- Each running step, this crank turns an ankle drive's torque into the pull of a push rod. 120 a year.
- Drive output: 29 mm pilot, 1 mm high; 3 mm drive pin on a 23 mm circle; eight M3 on the same circle, from 54° to 306° off the pin in steps of 36°.
- The rod's ball sits 22 mm from the axis on a hardened pin of 8.02 mm, which is pressed in from the drive's side and has a head of 10 x 1.2 mm. The ball is 11 mm wide. The rod's eye round it is 24 mm across and 6 mm wide, and tilts as the foot rolls.
- Loads: 48 N m at the peak; up to 2.7 kN along the rod, both ways.
- The ball is pressed onto the pin with up to 5 kN, at the bench.
- The drive screws must be reachable with the rod in place.

The rod pulls beside the crank, not in its plane. Its ball is centred 14.5 mm over the drive's face, 11.5 mm over the middle of the arm, so the pull square to the arm, 48 / 0.022 = 2.2 kN, twists it with 25 N m. On a section of 16 x 6 mm that is about 170 MPa of shear, reversing at every step. That calls for alloy steel, milled from plate.

The arm points over the drive pin, where the screw circle has its gap. The nearest screws then lie 17.9 mm from the rod's pin. With an eye of 12 mm radius and a head of 2.75 mm, 3.1 mm remain for the driver. The heads sink flush, on 2 mm of steel: their seats lie 3 mm above the crank's back, and the recess for the pilot takes 1 mm of that. This floor lies on the end of the pilot, so a tightened M3 only squeezes it: some 3 kN on the 11 mm² under its head make about 270 MPa, far less than alloy steel bears.

A 14 mm boss lifts the ball 3 mm above the arm, so the eye can tilt. The bore is reamed to 8 mm for the press fit. A pocket 1.2 mm deep sets the pin's head flush with the back, so the head stands on the anvil and the pressing force passes through the pin alone.

The part in FreeCAD (millimetres):

```python
"""Ankle crank."""

import math
import FreeCAD as App
import Part
from FreeCAD import Vector

CLEAR = {2: 2.2, 2.5: 2.9, 3: 3.4, 4: 4.5, 5: 5.5}
HEAD = {2: 3.8, 2.5: 4.5, 3: 5.5, 4: 7, 5: 8.5}  # ISO 4762
HUB_PILOT = 1
LEAD_IN = 0.4
SLIP = 0.06

hub_d = 29
out_circle = 23
out_screw = 3
out_angles = tuple(54 + 36 * k for k in range(8))  # none under the rod's eye
out_floor = 3  # under the output screws' heads
pin_angle = 0  # of the drive pin, on the output screws' circle
cable_hole = out_circle - 2 * out_screw - 4

YOKE_WEB = 14
SMALL_LINK = 6
CRANK = 22
CRANK_BOSS = 9
BALL_BORE = 8
CRANK_PIN_HEAD = (10, 1.2)


def around(d, angles, at=(0, 0), clock=0):
    return [(at[0] + d / 2 * math.cos(math.radians(a + clock)), at[1] + d / 2 * math.sin(math.radians(a + clock))) for a in angles]


def discs(d, spots, a, b):
    """Cylinders of diameter d on the spots, from z = a to b."""
    return [Part.makeCylinder(d / 2, b - a, Vector(x, y, a)) for x, y in spots]


def on_circle(d, angles):
    """Spots on a bolt circle, at angles counted from +Y, the way the arm points."""
    return around(d, angles, clock=90)


def output_cutter():
    """Pilot, screw holes, pin hole and cable way of a link on a drive's output."""
    spots, bore, top = on_circle(out_circle, out_angles), hub_d + SLIP, YOKE_WEB
    tools = [Part.makeCone(bore / 2 + LEAD_IN, bore / 2, LEAD_IN)]
    tools += discs(bore, [(0, 0)], LEAD_IN, HUB_PILOT)
    tools += discs(cable_hole, [(0, 0)], 0, top)
    tools += discs(CLEAR[out_screw], spots, 0, top)
    tools += discs(out_screw + 0.05, on_circle(out_circle, [pin_angle]), 0, top)
    tools += discs(HEAD[out_screw] + 0.7, spots, out_floor, top)
    return tools[0].multiFuse(tools[1:])


def crank_outline(hub_r, arm_r, r):
    """A disc with a round-ended arm along +Y, the hollow corners rounded for the cutter."""
    def flip(v):
        return Vector(-v.x, v.y, v.z)

    x = arm_r + r
    centre = Vector(x, math.sqrt((hub_r + r) ** 2 - x ** 2), 0)
    inward = centre * (-1 / (hub_r + r))
    on_arm = centre + Vector(-r, 0, 0)
    on_hub = centre + inward * r
    middle = centre + (inward + Vector(-1, 0, 0)).normalize() * r
    tip = Vector(arm_r, CRANK, 0)
    edges = [
        Part.Arc(tip, Vector(0, CRANK + arm_r, 0), flip(tip)).toShape(),
        Part.LineSegment(flip(tip), flip(on_arm)).toShape(),
        Part.Arc(flip(on_arm), flip(middle), flip(on_hub)).toShape(),
        Part.Arc(flip(on_hub), Vector(0, -hub_r, 0), on_hub).toShape(),
        Part.Arc(on_hub, middle, on_arm).toShape(),
        Part.LineSegment(on_arm, tip).toShape(),
    ]
    return Part.Face(Part.Wire(edges))


eye = [(0, CRANK)]
part = crank_outline(33 / 2, 16 / 2, 4.5).extrude(Vector(0, 0, SMALL_LINK))
part = part.fuse(discs(14, eye, SMALL_LINK, CRANK_BOSS)[0])
part = part.cut(output_cutter())
part = part.cut(discs(BALL_BORE, eye, 0, CRANK_BOSS)[0])
part = part.cut(discs(CRANK_PIN_HEAD[0] + 0.5, eye, 0, CRANK_PIN_HEAD[1])[0])

result = part.removeSplitter()
Part.show(result)
```
